- Closes the terminals of a current transformer against tampering, with the connections still visible. Fitted and removed by hand, from above.
- Datum: centre of the terminal housing's roof. The housing is 50 mm long, 40 mm deep and stands 15 mm above the case.
- Snap ribs: one on each 40 mm end, 8.6 mm long, 0.8 mm proud, 11.9 mm below the roof, with 45° flanks beneath.
- Wires enter both long sides, 19.4 mm either side of centre, through openings 5.4 mm wide that begin 6.7 mm below the roof.
- A seal tab, 5.6 x 2 mm in section, stands 15.5 mm in front of centre and rises 7 mm above the roof.
- 50,000 a year, indoors, flame-retardant.

Clear polycarbonate shows the wires and bends without cracking. The cover is a cap with 1.3 mm walls and 0.2 mm of play on the housing, 14.9 mm deep inside, so it rests on the roof just clear of the case.

A rigid end wall would not pass the ribs, so two slits free a tongue 14 mm wide and 13.5 mm long in each end. It springs out about 0.6 mm, and a window in it drops over the rib: 1.5 x 1.3 x 0.6/10.5² = 1.1 % strain. The ribs' sloped flanks let it be pulled off again.

Each long side has three arches, 9.5 mm wide and 11 mm high; the outer ones clear the wires. The top has a 6.0 x 2.4 mm slot at front and rear, so the cover takes the seal tab either way round.

It is drawn from its rim in a polished mould, with a slide at each end for the tongues.

The model, in CadQuery:

```python
"""Cover. A clear cap with three arches at front and rear, and a snap tongue at each end; its rim is z = 0."""

from math import radians, tan
import cadquery as cq

WIDTH = 70
HEIGHT = 96
EDGE_R = 0.8
PLAY = 0.2
DRAFT = 0.5
SLOPE = tan(radians(DRAFT))
MARK_H = 0.2
HOUSE_X = 25
HOUSE_Y = 20
NOTCH_Y = 14.5
SNAP_Y = 4.3
SNAP_Z = 84.1
SNAP_R = 0.8
LEAD_IN = 0.5
COVER_T, COVER_H, PIP_D = 1.3, 14.9, 3
ARCH_PITCH, ARCH_W, ARCH_H, ARCH_R = 17.3, 9.5, 11, 1.5
TONGUE_W, TONGUE_H, SLIT = 14, 13.5, 1.5
TAB_W = 5.6
TAB_T = 2


def cover_form(wall=0):
    """The cover's inside or, with its wall, its outside."""
    grow = wall + SLOPE * COVER_H / 2  # the nominal size is at half height
    outline = (
        cq.Sketch()
        .rect(2 * (HOUSE_X + PLAY + grow), 2 * (HOUSE_Y + PLAY + grow))
        .vertices()
        .fillet(EDGE_R + grow)
    )
    return (
        cq.Workplane("XY")
        .placeSketch(outline)
        .extrude(COVER_H + wall, taper=DRAFT)
        .faces(">Z")
        .edges()
        .fillet(LEAD_IN + wall)
    )


cover = cover_form(COVER_T).cut(cover_form())
rim = cover.faces("<Z").val().innerWires()[0]
cover = cover.newObject(rim.Edges()).chamfer(LEAD_IN)

spring = ARCH_H - ARCH_W / 2
foot = ARCH_W / 2 + SLOPE * spring
arch = (
    cq.Workplane("XZ", origin=(0, WIDTH, 0))
    .moveTo(-foot, 0)
    .lineTo(-ARCH_W / 2, spring)
    .threePointArc((0, ARCH_H), (ARCH_W / 2, spring))
    .lineTo(foot, 0)
    .close()
    .extrude(2 * WIDTH)
)
arches = cq.Workplane("XY").box(WIDTH, 2 * WIDTH, 1).translate((0, 0, -0.5))
for x in (-ARCH_PITCH, 0, ARCH_PITCH):
    arches = arches.union(arch.translate((x, 0, 0)))
arches = (
    arches.edges("|Y")
    .edges(cq.selectors.BoxSelector((-HOUSE_X, -1, -0.1), (HOUSE_X, 1, 0.1)))
    .fillet(ARCH_R)
)
cover = cover.cut(arches)

tongues = (
    cq.Workplane("YZ")
    .rarray(TONGUE_W + SLIT, 1, 2, 1)
    .slot2D(2 * TONGUE_H, SLIT, 90)
    .moveTo(0, SNAP_Z + COVER_H - HEIGHT)
    .rect(2 * (SNAP_Y + 2 * PLAY), 2 * (SNAP_R + PLAY))
    .extrude(WIDTH, both=True)
)
cover = cover.cut(tongues)

top = cq.Workplane("XY", origin=(0, 0, COVER_H + COVER_T))
pip = top.circle(PIP_D / 2).extrude(MARK_H)
notches = (  # it takes the seal tab either way round
    top.rarray(1, 2 * NOTCH_Y + TAB_T, 1, 2)
    .rect(TAB_W + 2 * PLAY, TAB_T + 2 * PLAY)
    .extrude(-2 * COVER_T)
)
result = cover.union(pip).cut(notches)
```
